Two lithium cells keep a robot's position data alive. A technician must take them out of the connector box together, without opening the box itself. This part closes their opening and carries them.

All sizes in mm, from the centre of the opening:
- Opening: 42 wide, 70 high, corner radius 7, in a flat steel wall.
- M4 threads in the wall at (0, ±44), with spacers and a foam seal 2 high between wall and cover.
- Cell holder: 34 x 58 x 11.5, fixed from inside by two M3 screws at (0, ±15); 48 g with its cells.
- Neighbouring connectors leave a free area 65 wide and 130 high.
- Dust and occasional splashes outside.

Build quantity is 400 a year.

If the holder is fixed to the cover, the cells come out with it and the technician works on them in the open. So the cover is a flat 2 mm DC01 plate, laser cut, and stiff enough to press the foam evenly between two screws.

It measures 62 x 106 mm. That overlaps the opening by 10 mm at the sides for the seal, and by 18 mm at the ends, where the two 4.5 mm screw holes lie. The corners have a 7 mm radius, like the opening's.

The holder's screws must not pierce the wall, or water could follow them in. Two 4.2 mm holes take blind standoffs, clinched into the sheet, and the M3 screws go into these from inside.

CAD program (build123d, mm):

```python
"""Battery hatch."""

from build123d import *

CLEAR = {3: 3.4, 4: 4.5, 5: 5.5, 6: 6.6, 8: 9, 10: 11}
BOX_R = 7
SHEET = 2
STANDOFF_D = 4.2
HATCH = (62, 106)
CUT = Mode.SUBTRACT


def corners(w, h, centre=(0, 0)):
    return [(centre[0] + i * w / 2, centre[1] + j * h / 2) for i, j in ((1, 1), (-1, 1), (-1, -1), (1, -1))]


HATCH_SCREWS, HOLDER_POSTS = [(0, -44), (0, 44)], [(0, -15), (0, 15)]


def outline(*points):
    """A polygon whose corners are (x, y) or (x, y, radius)."""
    with BuildSketch() as sketch:
        Polygon(*[p[:2] for p in points], align=None)
        for x, y, r in [p for p in points if len(p) == 3]:
            fillet(sketch.vertices().sort_by_distance((x, y, 0))[0], r)
    return sketch.sketch


def panel(w, h, r, centre=(0, 0)):
    return outline(*[(*p, r) for p in corners(w, h, centre)])


sketch = panel(*HATCH, BOX_R)
thickness = SHEET
holes = [(CLEAR[4], HATCH_SCREWS), (STANDOFF_D, HOLDER_POSTS)]

with BuildPart() as sheet:
    with BuildSketch():
        add(sketch)
        for d, centres in holes:
            with Locations(*centres):
                if isinstance(d, tuple):
                    Rectangle(*d, mode=CUT)
                else:
                    Circle(d / 2, mode=CUT)
    extrude(amount=thickness)

result = sheet.part
```
